We need 50,000 a year of the top case piece of a micro servo. It carries the mounting and the output bearing. Origin: middle of the lower joint (23 × 12.4), Z up, X toward the output. Millimetres.
- Chassis face at Z 0; two 2 mm screws at X ±14.
- Output axis X 5.4: slide-fit ball bearing Ø8, Z 7.3 to 9.3, takes 54 N sideways and upward pulls; Ø5 shaft; horn above Z 10.
- Wheels to Ø9.7: about X 5.4 up to Z 6.05, about X −0.3 up to Z 3.4, then a Ø3.2 pinion.
- Lug on the output: radius 4.8, 1.8 wide, top Z 7.2. Free ±90° about +X, stopped just beyond against 0.36 N m.
- Pin Ø1 at X −0.3, tip Z 8.4; its Ø2.5 shim stops at Z 6.65.
- Locating rings below: Ø10.56 × 0.9, at X ±5.4.
- M1.4 screws from below, X ±10.2, Y ±4.9; tips Z 2.7 (−X), 3.8 (+X).

The stop is the hardest-worked spot. The lug touches only outside the Ø8 mm bearing bore, about 0.77 mm² on a 4.3 mm lever, so 0.36 N m presses with 84 N, or 109 MPa. A380 yields at about 160 MPa and die-casts into this shape at 50,000 a year. The stop faces stand at ±92°.

Ears 2.3 mm thick are part of the same casting as the tower, so the bearing's load reaches the chassis without crossing a joint. Their 2.5 mm holes are slotted to the tips. The tower is Ø11.8 mm over a Ø10 mm wheel room, which leaves walls of about 0.9 mm. A second boss, Ø5.7 mm, covers the pinion and pin.

Ring bores, bearing seat, shim seat, pin hole and threads are cut from the open side in one set-up, which keeps the axes true to each other. A shoulder above the bearing takes pulls. The threads are 4.4 mm deep, so neither pair of screws bottoms.

The part in CadQuery (millimetres):

```python
"""Gear cover."""

from math import radians, sin, tan
import cadquery as cq

CASE_L, CASE_W, CASE_R = 23.0, 12.4, 0.5
HIGH_SEAM = 18.3
ROOF = 23.8
TOWER_TOP = 28.3
DRAFT, EDGE_R, TOWER_R = 1.0, 0.2, 0.3
WALL = 1.0
CORE_DRAFT = 1.5
CORE_R = 0.8
FLOOR_R = 0.5
TOWER_D, BOSS_D = 11.8, 5.7
EAR_SPAN, EAR_W, EAR_T, EAR_R = 32.0, 12.0, 2.3, 0.8
EAR_PITCH, EAR_HOLE, EAR_SLOT = 28.0, 2.5, 1.4
SCREW_X = 10.2
SCREW_Y = 4.9
SCREW_D = 1.4
SCREW_PITCH = 0.3
TAP_DEPTH, TAP_DRILL_DEPTH, POST_R = 4.4, 4.9, 1.35
LIP_D = 10.6
LIP_H = 0.9
STOCK, LEAD_IN, CLEAR, DRILL_POINT = 0.2, 0.3, 0.1, 140
# module, pinion, wheel, face
MESH = [(0.2, 9, 45, 0.8), (0.2, 10, 47, 0.8), (0.2, 13, 44, 1.1), (0.3, 8, 30, 2.4)]
GEAR_GAP = 0.25
END_PLAY = 0.15
PIN_D = 1.0
PIN_L = 10.0
PIN_SEAT = 1.6
SHIM_T = 0.2
CENTRES = [module * (pinion + wheel) / 2 for module, pinion, wheel, face in MESH]
OUTPUT_X = 5.4
PIN_X = OUTPUT_X - CENTRES[3]
WHEEL_Z = [HIGH_SEAM + SHIM_T + GEAR_GAP * k + sum(m[3] for m in MESH[:k]) for k in range(4)]
WHEEL_TOP = WHEEL_Z[3] + MESH[3][3]
STACK_TOP = WHEEL_TOP + GEAR_GAP
WHEEL_ROOM_D, PINION_ROOM_D, SHIM_SEAT_D = 10.0, 3.9, 3.8
SHIM_SEAT = STACK_TOP + SHIM_T + END_PLAY
SHAFT_HOLE = 5.3
TRAVEL = 92
LUG_W = 1.8
BEARING_D = 8.0
BEARING_W = 2.0
BEARING_Z = 25.6
BEARING_RELIEF_D = 6.8
LUG_TOP = BEARING_Z - CLEAR
SCREWS = [(sx * SCREW_X, sy * SCREW_Y) for sx in (1, -1) for sy in (1, -1)]


def point_length(d):
    return d / 2 / tan(radians(DRILL_POINT / 2))


def cup(depth):
    """The room of a case piece, from its seam toward +Z, with a post for the screw in each corner."""
    post = cq.Solid.makeCone(POST_R, POST_R + depth * tan(radians(CORE_DRAFT)), depth)
    posts = cq.Workplane("XY").pushPoints(SCREWS).eachpoint(lambda loc: post.moved(loc))
    return (
        cq.Workplane("XY")
        .rect(CASE_L - 2 * WALL, CASE_W - 2 * WALL)
        .extrude(depth, taper=CORE_DRAFT)
        .cut(posts)
        .edges()
        .filter(lambda e: e.BoundingBox().zlen > depth / 2)
        .fillet(CORE_R)
        .faces(">Z")
        .edges()
        .fillet(FLOOR_R)
    )


def blind_hole(d, depth):
    """A drilled hole with its point, from the origin toward +Z."""
    return (
        cq.Workplane("XZ")
        .polyline([(0, 0), (d / 2, 0), (d / 2, depth), (0, depth + point_length(d))])
        .close()
        .revolve(360, (0, 0, 0), (0, 1, 0))
    )


def lead_in(d, size=LEAD_IN):
    """The chamfer at the mouth of a hole that runs toward +Z."""
    return cq.Workplane(obj=cq.Solid.makeCone(d / 2 + size, d / 2, size))


def drafted_block(length, width, r, height):
    """A drafted block with rounded corners, its upper edge rounded too."""
    return (
        cq.Workplane("XY")
        .placeSketch(cq.Sketch().rect(length, width).vertices().fillet(r))
        .extrude(height, taper=DRAFT)
        .faces(">Z")
        .edges()
        .fillet(EDGE_R)
    )


def end_stops(height):
    """What the output gear's lug doesn't sweep; its two straight sides are the stops."""
    y = TOWER_D / 2
    tip = -LUG_W / 2 / sin(radians(TRAVEL))
    side = tip + y / tan(radians(TRAVEL))
    return (
        cq.Workplane("XY")
        .polyline([(tip, 0), (side, y), (-TOWER_D, y), (-TOWER_D, -y), (side, -y)])
        .close()
        .extrude(height)
    )


def turret(d, height, draft):
    return cq.Workplane("XY").circle(d / 2).extrude(height, taper=draft).faces(">Z").edges().fillet(TOWER_R)


# Origin in the middle of the lower joint. HIGH_SEAM, ROOF, TOWER_TOP and BEARING_Z count from the servo's bottom face.
roof, top = ROOF - HIGH_SEAM, TOWER_TOP - HIGH_SEAM
ceiling, bearing, shim = roof - WALL, BEARING_Z - HIGH_SEAM, SHIM_SEAT - HIGH_SEAM
foot, stops, sweep = ceiling - FLOOR_R, WHEEL_TOP + END_PLAY - HIGH_SEAM, LUG_TOP + END_PLAY - HIGH_SEAM
seat_lead = lead_in(BEARING_D - 3 * STOCK, LEAD_IN + 1.5 * STOCK)

# The room of the output wheel and its lug; the bearing's seat is led in both over the lug and at the stops
tower_room = (
    cq.Workplane("XY", origin=(0, 0, foot))
    .circle(WHEEL_ROOM_D / 2)
    .extrude(sweep - foot, taper=DRAFT)
    .union(seat_lead.translate((0, 0, sweep)))
    .cut(end_stops(top).translate((0, 0, stops)))
    .union(seat_lead.translate((0, 0, stops)))
    .union(turret(BEARING_D - STOCK, bearing + BEARING_W - 2 * STOCK - foot, CORE_DRAFT).translate((0, 0, foot)))
)

cover = drafted_block(CASE_L, CASE_W, CASE_R, roof)

# Ears
ear_x = EAR_PITCH / 2
slot_x = ear_x + EAR_HOLE / 2
ear_holes = (
    cq.Workplane("XY")
    .pushPoints([(ear_x, 0), (-ear_x, 0)])
    .circle(EAR_HOLE / 2)
    .extrude(EAR_T, taper=-2 * CORE_DRAFT)
)
ear_slots = (
    cq.Workplane("XY")
    .pushPoints([(slot_x, 0), (-slot_x, 0)])
    .rect(EAR_HOLE, EAR_SLOT)
    .extrude(EAR_T, taper=-2 * CORE_DRAFT)
)
cover = cover.union(drafted_block(EAR_SPAN, EAR_W, EAR_R, EAR_T)).cut(ear_holes).cut(ear_slots)

# Tower over the output gear, boss over the last pinion
for x, d in ((OUTPUT_X, TOWER_D), (PIN_X, BOSS_D)):
    cover = cover.union(turret(d, top - roof + WALL / 2, DRAFT).translate((x, 0, roof - WALL / 2)))

# Gear room
cover = (
    cover.cut(cup(ceiling))
    .cut(tower_room.translate((OUTPUT_X, 0, 0)))
    .cut(turret(PINION_ROOM_D, shim - CLEAR - foot, CORE_DRAFT).translate((PIN_X, 0, foot)))
)

# Bores for the locating rings
for x in (OUTPUT_X, -OUTPUT_X):
    ring_bore = cq.Workplane("XY", origin=(x, 0, 0)).circle(LIP_D / 2).extrude(LIP_H + CLEAR)
    cover = cover.cut(ring_bore).cut(lead_in(LIP_D).translate((x, 0, 0)))

# Bearing seat, relieved over the inner ring
for d, depth in (
    (BEARING_D, bearing + BEARING_W),
    (BEARING_RELIEF_D, bearing + BEARING_W + CLEAR),
    (SHAFT_HOLE, top),
):
    cover = cover.cut(cq.Workplane("XY", origin=(OUTPUT_X, 0, 0)).circle(d / 2).extrude(depth))

# The shim's seat is milled: it sets the gears' end play and clears the last pinion
cover = (
    cover.cut(cq.Workplane("XY", origin=(PIN_X, 0, shim)).circle(SHIM_SEAT_D / 2).extrude(-WALL))
    .cut(blind_hole(PIN_D, PIN_L - PIN_SEAT - shim + CLEAR).translate((PIN_X, 0, shim)))
    .cut(lead_in(PIN_D).translate((PIN_X, 0, shim)))
)

for x, y in SCREWS:
    thread = cq.Workplane("XY", origin=(x, y, 0)).circle(SCREW_D / 2).extrude(TAP_DEPTH)
    cover = cover.cut(thread).cut(blind_hole(SCREW_D - SCREW_PITCH, TAP_DRILL_DEPTH).translate((x, y, 0)))

result = cover
```
